- 800,000 a year: one over each rotor's gears on a small drone, to keep hair, carpet fibre and fingers off the teeth.
- Datum: rotor axis, and the flat top of the arm as z 0.
- Gear: 16.6 across its tips, z 1.2 to 2.8.
- Pinion: 3.5 across, 9.45 to one side (−x), top at z 3.9.
- A spigot about 4.2 across turns at up to 6,800 rpm and passes up through the cap. The propeller's hub, 6 across, starts at z 9.
- Arm's rim: a 25 circle joined to a 14 circle centred at x −10.5. Three tongues stand 0.8 up inside it, 10.5 to 11.5 from the axis, at 0° and ±64°.
- Screw holes in the arm for 1.4 mm screws: 14.2 from the axis, at 0° and ±143°.
- It carries only handling and knocks.

Nothing loads this cover in flight, and there are four of them out at the rotors, so mass decides. Polypropylene at 0.72 mm is light and gives under a knock instead of cracking.

A dome covers the gear, and a lower hump merges into it over the pinion, 1.6 mm clear of the pinion's end. The dome rises to z 8.15 at the edge of its hole, which leaves 0.85 mm under the propeller's hub and so little room for hair to reach the spigot. The hole in its top is 5.4 mm, about 0.6 mm clear of the spigot all round.

The rim fits outside the arm's three tongues, which locate it sideways and toward −x; toward +x the screws hold it, in holes of 1.55 mm. Three lugs, 1 mm thick, take the screws that close the whole pod. Walls lean in by 2°, and everything opens downward, so a plain two-part tool makes it, gated at the outer lug.

The part in CadQuery (millimetres):

```python
"""Pod cap. The rotor's axis is z, and the arm's flat top, the brief's z 0, lies at z 24 here."""

import math
import cadquery as cq

THIN_WALL = 0.72
SMALL_CLEAR = 1.55
ARM_TOP = 24
POD_R = 12.5
BULGE_X = -10.5
BULGE_R = 7
CAP_SHOULDER, CAP_TOP, BULGE_SHOULDER, BULGE_TOP = 30.2, 32.4, 29.3, 30.2
LUG_R, LUG_ANGLE = 14.2, 143
LUGS = [(LUG_R * math.cos(math.radians(angle)), LUG_R * math.sin(math.radians(angle))) for angle in (0, LUG_ANGLE, -LUG_ANGLE)]
LUG_D = 3.8
CAP_LUG = 1
SPIGOT_D = 4


def lean(height, draft):
    return abs(height) * math.tan(math.radians(draft))


def lugs(z0, z1):
    """The three screw lugs round a pod."""
    lug = (
        cq.Workplane("XY", origin=(0, 0, z0))
        .center(-LUG_D / 4, 0)
        .rect(1.5 * LUG_D, LUG_D)
        .extrude(z1 - z0)
        .edges("|Z")
        .fillet(LUG_D / 2 - 0.05)
    )
    solids = []
    for u, v in LUGS:
        angle = math.degrees(math.atan2(v, (u - BULGE_X / 2) / 2))
        solids.append(lug.rotate((0, 0, 0), (0, 0, 1), angle).translate((u, v, 0)))
    return solids


def domes(inset, z0=ARM_TOP):
    """The cap's dome and the hump over the pinion as solids, or what lies that far inside them."""
    solids = []
    for u, r, shoulder, top, edge in ((0, POD_R, CAP_SHOULDER, CAP_TOP, 2.6), (BULGE_X, BULGE_R, BULGE_SHOULDER, BULGE_TOP, 1.8)):
        rim = r - inset - 0.1
        dome = (
            cq.Workplane("XZ")
            .polyline([
                (0, z0),
                (rim + lean(ARM_TOP - z0, 2), z0),
                (rim - lean(shoulder - inset - ARM_TOP, 2), shoulder - inset),
                (1.5, top - inset),
                (0, top - inset),
            ])
            .close()
            .revolve(360, (0, 0, 0), (0, 1, 0))
        )
        # the shoulder is the middle one of the three rims
        dome = dome.edges("%CIRCLE").edges(">>Z[1]").fillet(edge - inset)
        solids.append(dome.rotate((0, 0, 0), (0, 0, 1), 0 if u == 0 else 180).translate((u, 0, 0)))
    return solids


dome, hump = domes(0)
cap = dome.union(hump)
for lug in lugs(ARM_TOP, ARM_TOP + CAP_LUG):
    cap = cap.union(lug)
for hollow in domes(THIN_WALL, ARM_TOP - 1):
    cap = cap.cut(hollow)

spigot_hole = (
    cq.Workplane("XY", origin=(0, 0, ARM_TOP - 1))
    .circle(SPIGOT_D / 2 + 0.7)
    .extrude(CAP_TOP - ARM_TOP + 2)
)
screw_holes = (
    cq.Workplane("XY", origin=(0, 0, ARM_TOP - 1))
    .pushPoints(LUGS)
    .circle(SMALL_CLEAR / 2)
    .extrude(CAP_LUG + 1.1)
)

result = cap.cut(spigot_hole).cut(screw_holes)
```
